A roll of labels hangs beside a flat support arm, on a hub that turns with light drag. The hub needs a fixed axle.

From the arm's outer face (z 0, outward):

- The arm has a 16 mm seat, 5.5 mm deep, and an M8 screw from behind. The axle must not work loose.
- A felt ring, 20 x 34 x 3 mm, lies between z 6 and z 9 and is bonded to the axle.
- The hub has a 20 mm bore and reaches from z 9 to z 130. Its outer recess, with the floor at z 100, holds a spring.
- An M12 lock nut on a washer sets the spring and ends at z 147.
- Roll and hub weigh 60 N, centred at z 72. Allow three times that for a roll pushed on roughly.
- Paper dust, dry air. Yearly need: 60.

The rough case is 180 N at z 72. Where the stem leaves its flange, at z 6, that gives 180 × 66 = 11.9 N m. The M8 thread runs through that section and leaves the 19.85 mm stem 748 mm³ of section modulus, so it sees 16 MPa. The hub's bore therefore decides the diameter, with 0.15 mm left for running.

The flange does two jobs. Its outer face carries the felt, and its 34 mm width braces the axle against the arm. A 15.96 mm spigot centres it. The spigot is 5 mm long in a 5.5 mm seat, so the flange always seats first. An M8 thread, 20 mm deep, draws it tight.

The stem stops at z 98, short of the hub's recess, so spring force reaches the felt. The M12 thread runs on to z 149. Everything is turned from 303 bar in two set-ups.

The part in build123d (millimetres):

```python
"""Unwind spindle."""

from build123d import *

DOWN = (0, 0, -1)
TOP = (Align.CENTER, Align.CENTER, Align.MAX)
PITCH = {3: 0.5, 4: 0.7, 5: 0.8, 6: 1, 8: 1.25, 10: 1.5, 12: 1.75, 22: 1.5}
TAP_DRILL = {3: 2.5, 4: 3.3, 5: 4.2, 6: 5, 8: 6.8, 10: 8.5, 22: 20.5}
LEAD = 0.5  # lead-in chamfer of the spigot's end
SHAFT_THREAD = 20
FLANGE_D = 34
FLANGE_T = 6
STEM_D = 19.85
STEM_L = 92
STUD_L = 51


def facing(point, normal):
    return Plane(point, z_dir=normal).location


def sink(d, depth):
    Cylinder(d / 2, depth, align=TOP, mode=Mode.SUBTRACT)


def drill_depth(d, thread):
    return thread + 2 * PITCH[d]


def tapped(d, thread):
    """A blind tapped hole at each active location."""
    sink(d, thread)
    sink(TAP_DRILL[d], drill_depth(d, thread))


def stepped(steps, start=0):
    """Half the section of a turned piece, from its diameters and their lengths."""
    points, z = [(0, start)], start
    for d, length in steps:
        points += [(d / 2, z), (d / 2, z + length)]
        z += length
    with BuildSketch(Plane.XZ) as section:
        Polygon(*points, (0, z), align=None)
    return section.sketch


RELIEF = {5: (3.8, 1.5), 12: (9.4, 3.15)}  # thread reliefs: diameter, width
STEM_STEPS = [(FLANGE_D, FLANGE_T), (STEM_D, STEM_L), RELIEF[12], (12, STUD_L - RELIEF[12][1])]
SPINDLE_SPIGOT = (16, 5)
SPINDLE_STEPS = [(SPINDLE_SPIGOT[0] - 0.04, SPINDLE_SPIGOT[1]), *STEM_STEPS]


def stepped_shaft(steps, start):
    with BuildPart() as shaft:
        revolve(stepped(steps, start))
        chamfer(shaft.edges().group_by(Axis.Z)[0], LEAD)
        chamfer(shaft.edges().group_by(Axis.Z)[-1], 1)
    return shaft.part


with BuildPart() as spindle:
    add(stepped_shaft(SPINDLE_STEPS, -SPINDLE_SPIGOT[1]))
    with Locations(facing((0, 0, -SPINDLE_SPIGOT[1]), DOWN)):
        tapped(8, SHAFT_THREAD)

result = spindle.part
```
